This case holds a solenoid's coil on a hydraulic valve, returns its magnetic flux and carries its cable connector. Distances run from the valve's end face and from the coil's axis.

- Valve face: 44 mm wide, four M3 threads on 36.5 x 40 mm; a ledge juts out 24 mm below the axis
- Pole flange on that face: 34.8 x 2.5 mm
- Coil: 34.1 mm across, from 2.7 to 36.5 mm, slid in from the valve end. Its lead joints form a ridge 7.6 mm wide, centred 14.6 mm above the axis
- Armature tube: 15.9 mm, right through
- Flux: armature section 121 mm²
- Connector base: 15.5 mm square, centred at 17 mm, 26 mm above the axis, two diagonal M2 screws 5.3 mm off centre each way; earth connection beneath it
- End cover at 43.5 mm: three M2 screws on a 30.6 mm circle
- Sheds 7.3 W into the valve; no oil pressure
- 3,000 a year

Steel is needed because the case is part of the magnetic circuit. Investment casting forms the thin barrel, flange and connector pedestal in one piece; the bores and threads are then machined.

The barrel is 37 mm outside and 34.4 mm inside. Its 1.3 mm wall offers 146 mm² to the flux, more than the armature's 121 mm².

The lead ridge needs an 8 mm channel whose top lies 18.6 mm from the axis, just outside the barrel's 18.5 mm. A bridge of 5.75 mm radius covers it as far as the pedestal, where an 11 mm hole takes the leads up.

The 44 x 47 mm flange carries heat into the valve and clears the ledge by 0.5 mm. Its recess is 2.7 mm deep, so the flange seats on the valve and not on the pole.

The end wall is 7 mm thick, which leaves about 1.2 mm between the drillings for the cover's screws and the coil. The pedestal is 17 mm square; a bare spot face in one corner takes the earth tag.

CAD program (OpenSCAD, mm):

```openscad
// Solenoid case.

$fn = 144;
eps = 0.01;

PILOT_W = 44;
FLANGE_H = 47;
FLANGE_T = 5.5;
FLANGE_R = 3;
FLANGE_PITCH = [36.5, 40];
FLANGE_HOLE = 3.4;
FLANGE_WELL = [5.8, 1];  // diameter, depth
FLANGE_SCREWS = [for (s = [[1, 1], [-1, 1], [-1, -1], [1, -1]]) [s[0] * FLANGE_PITCH[0] / 2, s[1] * FLANGE_PITCH[1] / 2]];
FOOT_R = 0.8;  // fillet between the case and its flange
CASE_D = 37;
CASE_L = 43.5;
PEDESTAL = 17;
PEDESTAL_AT = 17;
PEDESTAL_TOP = 26;
SKIRT = 1;
COIL_D = 34.4;
COIL_END = 36.5;
LEAD_HOLE = 11;
LEAD_WAY_D = 8;
LEAD_WAY_AT = 14.6;
BRIDGE_D = 11.5;
POLE_D = 35;
POLE_T = 2.5;
POLE_PLAY = 0.2;
TUBE_D = 16;
CAP_CIRCLE = 30.6;
CAP_SCREWS = [for (a = [60, 180, 300]) CAP_CIRCLE / 2 * [cos(a), sin(a)]];
M2_TAP = 4.7;
M2_DRILL = 5.5;
BASE_SCREWS = [[5.3, 5.3], [-5.3, -5.3]];
EARTH_AT = 7.5;
EARTH_ANGLE = 315;
EARTH_WELL = [4.6, 2.8];  // diameter, depth

// The length of a drill's point.
function point(d, angle = 140) = d / 2 * tan(90 - angle / 2);

module tapped(d, depth, core, core_depth, angle = 140) {
    rotate_extrude()
        polygon([
            [0, eps], [d / 2, eps], [d / 2, -depth], [core / 2, -depth],
            [core / 2, -core_depth], [0, -core_depth - point(core, angle)]
        ]);
}

module rounded_rectangle(w, h, r) {
    offset(r) square([w - 2 * r, h - 2 * r], center = true);
}

// z points out of the pedestal's face
module on_pedestal() {
    translate([0, PEDESTAL_TOP, PEDESTAL_AT]) rotate([-90, 0, 0]) children();
}

// a bare spot face in the pedestal
module earth() {
    rotate([0, 0, EARTH_ANGLE]) translate([EARTH_AT, 0, -EARTH_WELL[1]]) children();
}

module pedestal_block(size, r) {
    on_pedestal()
        translate([0, 0, -PEDESTAL_TOP])
            linear_extrude(PEDESTAL_TOP) rounded_rectangle(size, size, r);
}

// The solenoid's case, which also returns the flux.
module case_casting() {
    difference() {
        union() {
            // skirt round the pedestal's foot
            intersection() {
                pedestal_block(PEDESTAL + 2 * SKIRT, 2.5);
                cylinder(d = CASE_D + 2 * SKIRT, h = CASE_L);
            }
            pedestal_block(PEDESTAL, 1.5);
            rotate_extrude() {
                square([CASE_D / 2, CASE_L]);
                difference() {
                    translate([0, FLANGE_T - 1]) square([CASE_D / 2 + FOOT_R, FOOT_R + 1]);
                    translate([CASE_D / 2 + FOOT_R, FLANGE_T + FOOT_R]) circle(FOOT_R);
                }
            }
            linear_extrude(FLANGE_T) rounded_rectangle(PILOT_W, FLANGE_H, FLANGE_R);
            // the leads slide along under this bridge as the coil goes in
            translate([0, LEAD_WAY_AT, 0]) cylinder(d = BRIDGE_D, h = PEDESTAL_AT);
        }
        translate([0, LEAD_WAY_AT, -eps]) cylinder(d = LEAD_WAY_D, h = PEDESTAL_AT + eps);
        translate([0, 0, -eps]) cylinder(d = COIL_D, h = COIL_END + eps);
        on_pedestal()
            translate([0, 0, -PEDESTAL_TOP]) cylinder(d = LEAD_HOLE, h = PEDESTAL_TOP + eps);
    }
}

difference() {
    case_casting();
    translate([0, 0, -eps]) cylinder(d = POLE_D, h = POLE_T + POLE_PLAY + eps);
    translate([0, 0, -eps]) cylinder(d = TUBE_D, h = CASE_L + 2 * eps);
    for (p = FLANGE_SCREWS) translate(p) {
        translate([0, 0, -eps]) cylinder(d = FLANGE_HOLE, h = FLANGE_T + 2 * eps);
        translate([0, 0, FLANGE_T - FLANGE_WELL[1]]) cylinder(d = FLANGE_WELL[0], h = FLANGE_WELL[1] + eps);
    }
    for (p = CAP_SCREWS)
        translate([p[0], p[1], CASE_L]) tapped(2, M2_TAP, 1.6, M2_DRILL);
    on_pedestal() {
        for (p = BASE_SCREWS) translate(p) tapped(2, M2_TAP, 1.6, M2_DRILL);
        earth() {
            cylinder(d = EARTH_WELL[0], h = EARTH_WELL[1] + eps);
            tapped(2, M2_TAP, 1.6, M2_DRILL);
        }
    }
}
```
